This beam ties the feet of the two posts at the closed end of a large 3D printer. The posts are 80 mm square and their facing sides stand 1,370 mm apart; the beam lies flush with them. Measured from the beam's middle, two M8 bolts come through each post 20 mm above its axis and 20 mm either side of it. An upright of 80 x 40 mm stands on mid-span, flush with the outer face; it has M8 threads in its foot, 20 mm either side of mid-span and 20 mm in from that face. Motor and bearing plates of two lifting drives sit on top, held by M6 screws on a line 20 mm from the inner face, and the motor plates must slide along that line to tension their belts. The floor's edge is screwed down on the same line and may be stepped on with 800 N. One is needed per machine, 40 a year.

The sliding motor plates settle the section: a slotted 80 x 80 profile has a slot exactly 20 mm from its edge, and nuts can sit anywhere along it. A plain tube would need long milled slots and loose nuts inside.

The piece is 6063-T6, sawn to 1,370 mm and anodised. Its four cores are tapped M8 at both ends, of which the posts use the upper two.

The upright is bolted from below. Two 9 mm holes run right through the beam at ±20 mm from mid-span, in the outer half. From the underside they are opened to 13.5 mm for 40 mm, so the screw heads pass the first row of cores and bear on the second. That keeps the heads inside the beam and lets M8 x 50 screws do, where full-depth bolts would be 100 mm long. All holes are drilled in a jig.

The part in CadQuery (millimetres):

```python
"""Far base beam. z runs along it from mid-span, x points to the outer face and y up."""

import cadquery as cq

WIDTH = 1530
CELL = 40  # grid of the slotted profile: slot 8
SLOT = dict(mouth=8.2, lip=4.5, wide=20, floor=13.2, deep=12, core=8, corner=3)
BEAM = 2 * CELL
SIDE = WIDTH / 2
INNER_X = SIDE - BEAM
PITCH = {8: 1.25}
CLEAR = {8: 9}


def cells(count, cell=CELL):
    return [(k - (count - 1) / 2) * cell for k in range(count)]


def t_slot():
    """A slot that opens toward +y from y = 0."""
    s = SLOT
    half = [
        (s["mouth"] / 2, 1),
        (s["mouth"] / 2, -s["lip"]),
        (s["wide"] / 2, -s["lip"]),
        (s["wide"] / 2, (s["wide"] - s["floor"]) / 2 - s["deep"]),
        (s["floor"] / 2, -s["deep"]),
    ]
    points = [(-x, y) for x, y in half] + half[::-1]
    return points + points[:1]


def hollow(reach):
    """The hollow between two cores."""
    side = [(12, reach - 13.4), (8, reach - 9.4), (8, reach - 2.5)]
    side = [(x, -y) for x, y in side[::-1]] + side
    points = side + [(-x, -y) for x, y in side]
    return points + points[:1]


def slotted_section():
    core = SLOT["core"]
    slots = [
        cq.Location((0, 0, 0), (0, 0, 1), turn) * cq.Location((c, CELL, 0))
        for turn in (0, 90, 180, 270)
        for c in cells(2)
    ]
    return (
        cq.Sketch()
        .rect(BEAM, BEAM)
        .vertices()
        .fillet(SLOT["corner"])
        .reset()
        .push(slots)
        .polygon(t_slot(), mode="s")
        .reset()
        .polygon(hollow(CELL), mode="s")
        .polygon(hollow(CELL), angle=90, mode="s")
        .rarray(CELL, CELL, 2, 2)
        .circle(round(core - PITCH[core], 1) / 2, mode="s")
        .reset()
        .rarray(BEAM - 10, BEAM - 10, 2, 2)
        .rect(5.6, 5.6, mode="s")
        .reset()
    )


length = 2 * INNER_X
bolts = [(CELL / 2, c) for c in cells(2)]
bolt = 8
core = SLOT["core"]

bar = (
    cq.Workplane("XY", origin=(0, 0, -length / 2))
    .placeSketch(slotted_section())
    .extrude(length)
)

# tapped cores at both ends
for end in (">Z", "<Z"):
    bar = (
        bar.faces(end)
        .workplane(origin=(0, 0, 0))
        .rarray(CELL, CELL, 2, 2)
        .hole(core, 3 * core + 1)
    )

# bolts from the lower face, their heads sunk to mid-height
bar = (
    bar.copyWorkplane(cq.Workplane("XZ", origin=(0, -CELL, 0)))
    .pushPoints(bolts)
    .cboreHole(CLEAR[bolt], 13.5, CELL)
)

result = bar
```
